In a sputter cathode, a steel disc carries a ring magnet 48 × 44 × 4 and a centre magnet 18 × 4 on one face. Take that face as zero. The thin plate behind the target lies at 10.2, and under it the plasma heats a circular track of about 16 mm radius with 68 W.

We need a piece that centres both magnets, supports the plate over the track and leads its heat back to the steel disc. Two M3 socket screws, 16 long, on a 24 circle, hold it; they pass the 3 mm steel disc and need about 6 of thread in the copper behind. Their heads must stay below the plate. It must not disturb the field, nor trap air, as it works in high vacuum. The copper pocket round disc, magnets and spacer has a vent in its wall. We make 150 cathodes a year.

Heat and field together point to copper, and vacuum to the oxygen-free grade. The piece is turned, then drilled for its screws, and a groove is milled across one face.

It is 43.7 mm across, so the ring magnet slips over it with 0.15 mm all round. A recess of 18.2 × 4.5 holds the centre magnet. At 10.2 mm high the spacer reaches from the steel disc to the plate and backs it over the whole track, but for the 2 mm groove that crosses it twice. Through the 1,200 mm² of copper round the centre magnet, 68 W need at most 68 × 0.0102/(390 × 0.0012) = 1.5 K; the contact faces will cost more.

The screw heads sit in 3.5 mm counterbores, 0.5 below the face. That leaves 6.7 mm under the head, so with the 3 mm disc a 16 mm screw has 6.3 mm of thread.

A 12 mm hole opens the recess toward the plate and leaves a ledge that keeps the centre magnet in. The hole alone doesn't vent it: the plate closes the hole and both counterbores, which would trap about 0.8 cm³ of air. So the face on the plate has a milled groove, 2 mm wide and 1 mm deep, from rim to rim through the hole and both counterbores. It leaves 0.5 mm open over the screw heads, and lets the air out into the pocket, which has its vent.

The part in FreeCAD (millimetres):

```python
"""Magnet spacer. Its face on the steel disc is z = 0, and the plate lies at z = -10.2."""

import math
import FreeCAD as App
import Part
from FreeCAD import Vector

CLEAR, COUNTERBORE = {3: 3.4, 4: 4.5, 5: 5.5, 8: 8.5}, {3: 6, 4: 8}


def polar(radius, angle):
    return radius * math.cos(math.radians(angle)), radius * math.sin(math.radians(angle))


def circle_of(d, count, z, start=0):
    return [Vector(*polar(d / 2, start + 360 * k / count), z) for k in range(count)]


MAGNET_BORE = 44
CORE_D = 18
MAGNET_H = 4
YOKE_T = 3
MAGNET_SET_BACK, SPACER_BORE = 6.2, 12  # from the cathode's face to the poles
POCKET_H = MAGNET_SET_BACK + MAGNET_H + YOKE_T
YOKE_SCREWS, YOKE_GRIP = circle_of(24, 2, 0), 6.7
VENT_W, VENT_DEPTH = 2, 1  # groove that lets the air out past the plate


def drill(shape, d, depth):
    return shape.cut(Part.makeCylinder(d / 2, depth + 1, Vector(0, 0, -depth)))


height = POCKET_H - YOKE_T
spacer = Part.makeCylinder(MAGNET_BORE / 2 - 0.15, height, Vector(0, 0, -height))
spacer = spacer.cut(Part.makeCylinder(SPACER_BORE / 2, height + 2, Vector(0, 0, -height - 1)))
spacer = drill(spacer, CORE_D + 0.2, MAGNET_H + 0.5)

# All the rims on the top and bottom faces
rims = [e for e in spacer.Edges
        if abs(e.CenterOfMass.z) < 1e-4 or abs(e.CenterOfMass.z + height) < 1e-4]
spacer = spacer.makeChamfer(0.3, rims)

# Screw holes, counterbored from below
for place in YOKE_SCREWS:
    bottom = place - Vector(0, 0, height + 1)
    spacer = spacer.cut(Part.makeCylinder(CLEAR[3] / 2, height + 2, bottom))
    spacer = spacer.cut(Part.makeCylinder(COUNTERBORE[3] / 2, height - YOKE_GRIP + 1, bottom))

# Vent groove in the face on the plate, from rim to rim through the hole and both counterbores
corner = Vector(-MAGNET_BORE / 2, -VENT_W / 2, -height - 1)
spacer = spacer.cut(Part.makeBox(MAGNET_BORE, VENT_W, VENT_DEPTH + 1, corner))

result = spacer
Part.show(result)
```
